The rear satellite antenna of a survey boat stands on a pole just ahead of an arch of aluminium tube. This part hangs under the arch and carries the pole.

Datum: the centre of the pole's foot; aft and up positive, in mm.
- Arch: two level crosswise tubes, 35 across, with axes 129 up, at 165 and 292 aft. They can be welded to.
- Pole: 22 across, 105 high, with an M8 thread up its foot.
- Antenna: 0.45 kg, 168 across, seated on the pole. Its underside rises from 8 above the seat at 20 radius to 22 at 62 radius. Its cable socket, 14 across, hangs down to 2 above the seat, 36 to port and 20 aft of the pole's axis.
- Allow for a hand leaning on the pole with 100 N.
- Sun and salt spray.
- Yearly need: 12.

I need a level seat for the pole and an upright web that reaches back to both tubes. One folded sheet gives both: 3 mm 5052, which bends well and welds to the arch, laser cut and folded once with a 4 mm inside radius.

The seat is 190 mm long and 54 mm wide, with a 9 mm hole for the pole's bolt. The web stands 24 mm to one side of the pole's axis, clear of the pole. Two shallow saddles, 4 mm deep, in its top edge fit the tubes and locate the bracket for welding.

Forward of the tubes the top edge slopes down by 16 mm. At full height it would touch the antenna's underside beside the pole; sloped, it clears by about 10 mm. The antenna's cable socket hangs 5 mm outside the web, but would catch the top edge by nearly 2 mm in the last turn of screwing the antenna on. So the antenna goes on its pole before the pole is bolted down. Leaned on sideways, this web alone would bend flat at the front tube: 16.5 N m / 0.14 cm³ = 118 MPa. That is 1.8 times too much beside a weld, where 5052 yields at about 65 MPa. So there is a second web: 3 mm sheet cut to the first one's outline, welded along the seat's free edge and to both tubes. The two webs, 51 mm apart, take the 16.5 N m as a push and a pull of about 320 N, or 4.4 MPa on the 24 mm that each saddle holds.

The hand's 100 N must also get from the seat up to the tubes. Left to the webs, it would bend both flat at the front saddles, by up to 50 N × 56 mm / 0.036 cm³ = 78 MPa. So a 3 mm cross plate, 48 mm wide, stands on the seat's aft end and is welded to the seat and both webs. It reaches up to the front tube's underside and takes the force edgewise: 100 N × 111 mm / 1.15 cm³ = 10 MPa. Its corner at the fold is clipped, which clears the bend and lets water out.

CAD program (build123d, mm):

```python
"""Antenna bracket. The folded web lies on z = 0, and the welded one stands on the seat's free edge; x runs forward from the pole's axis, which stands at z = 24, and y up from the seat's underside, 3 mm below the pole's foot."""

import math
from build123d import *

X, Y, Z = Vector(1, 0, 0), Vector(0, 1, 0), Vector(0, 0, 1)
CLEAR = {3: 3.4, 4: 4.5, 5: 5.5, 6: 6.6, 8: 9, 10: 11, 12: 13}
HOUSING_TOP = 930
STEP_TOP = 980
HOOP_TUBE = (35, 2.5)
HOOP_TOP = 1664
HOOP_TILT = 19
HOOP_SHOULDER = 405
HOOP_FEET = {"front": (540, 2270, HOUSING_TOP), "rear": (412, 2375, STEP_TOP)}
ARCH_SOCKET = 12
SHELF_T = 3
BRACKET_X, BRACKET_FOOT, BRACKET_Y, AFT_POLE_Y, SADDLE = 24, 1532, (2280, 2410, 2470, 2624), 2314, 4


def tan(degrees):
    return math.tan(math.radians(degrees))


def facing(at, way, x_way=None):
    """The place whose z axis points along way."""
    way = Vector(way)
    return Plane(Vector(at), x_way or (X if abs(way.normalized().X) < 1e-6 else Y.cross(way) if abs(way.normalized().Y) < 1e-6 else Z.cross(way)), way).location


def rod(d, at, way, length, mode=Mode.ADD):
    with Locations(facing(at, way)):
        Cylinder(d / 2, length, align=(Align.CENTER, Align.CENTER, Align.MIN), mode=mode)


def bore(d, at, way, depth):
    rod(d, at, way, depth, Mode.SUBTRACT)


def bores(d, points, way, depth):
    with Locations(*[facing(at, way) for at in points]):
        Cylinder(d / 2, depth, align=(Align.CENTER, Align.CENTER, Align.MIN), mode=Mode.SUBTRACT)


def outline(points, plane=Plane.XY, radius=0):
    """A sketch through the points, its corners rounded."""
    with BuildSketch(plane) as sketch:
        with BuildLine():
            Polyline(*points, close=True)
        make_face()
        if radius:
            fillet(sketch.vertices(), radius)
    return sketch.sketch if sketch.sketch.faces()[0].normal_at().dot(plane.z_dir) > 0 else Sketch([-sketch.sketch.faces()[0]])


def hoop_points(which):
    """The port end of a hoop's centre line, and its port shoulder."""
    x, y, z = HOOP_FEET[which]
    lean = (HOOP_TOP - z - ARCH_SOCKET) * tan(HOOP_TILT)
    return Vector(x, y, z + ARCH_SOCKET), Vector(HOOP_SHOULDER, y + math.sqrt(lean ** 2 - (x - HOOP_SHOULDER) ** 2), HOOP_TOP)


def bent_section(points, radii, plane):
    """A sketch through the points, each corner with its own radius."""
    with BuildSketch(mode=Mode.PRIVATE) as sketch:
        add(outline(points))
        for point, radius in zip(points, radii):
            if radius:
                fillet(sketch.vertices().sort_by_distance(point)[0], radius)
    return plane * sketch.sketch


t, r = SHELF_T, SHELF_T + 1
front, knee, heel, back = (AFT_POLE_Y - y for y in BRACKET_Y)
top, reach = HOOP_TOP - HOOP_TUBE[0] / 2 + SADDLE - BRACKET_FOOT, BRACKET_X + 30
with BuildPart() as p:
    extrude(outline([(front, r + t), (front, top - 16), (knee, top), (back, top), (heel, r + t + 8), (heel, r + t)]), t)
    extrude(bent_section([(r + t + 1, 0), (0, 0), (0, reach), (t, reach), (t, t), (r + t + 1, t)], (0, r + t, 0, 0, r, 0), Plane.YZ.offset(heel)), front - heel, dir=X)
    # The second web, and the cross plate between the webs, clipped at the fold
    extrude(outline([(front, t), (front, top - 16), (knee, top), (back, top), (heel, r + t + 8), (heel, t)], Plane.XY.offset(reach - t)), t)
    extrude(outline([(t, 2 * r + t), (t, reach - t), (top - SADDLE, reach - t), (top - SADDLE, t), (2 * r + t, t)], Plane.YZ.offset(heel)), t)
    bore(CLEAR[8], (0, 0, BRACKET_X), Y, t)
    bores(HOOP_TUBE[0] + 0.1, [(AFT_POLE_Y - hoop_points(which)[1].Y, HOOP_TOP - BRACKET_FOOT, 0) for which in HOOP_FEET], Z, reach)

result = p.part
```
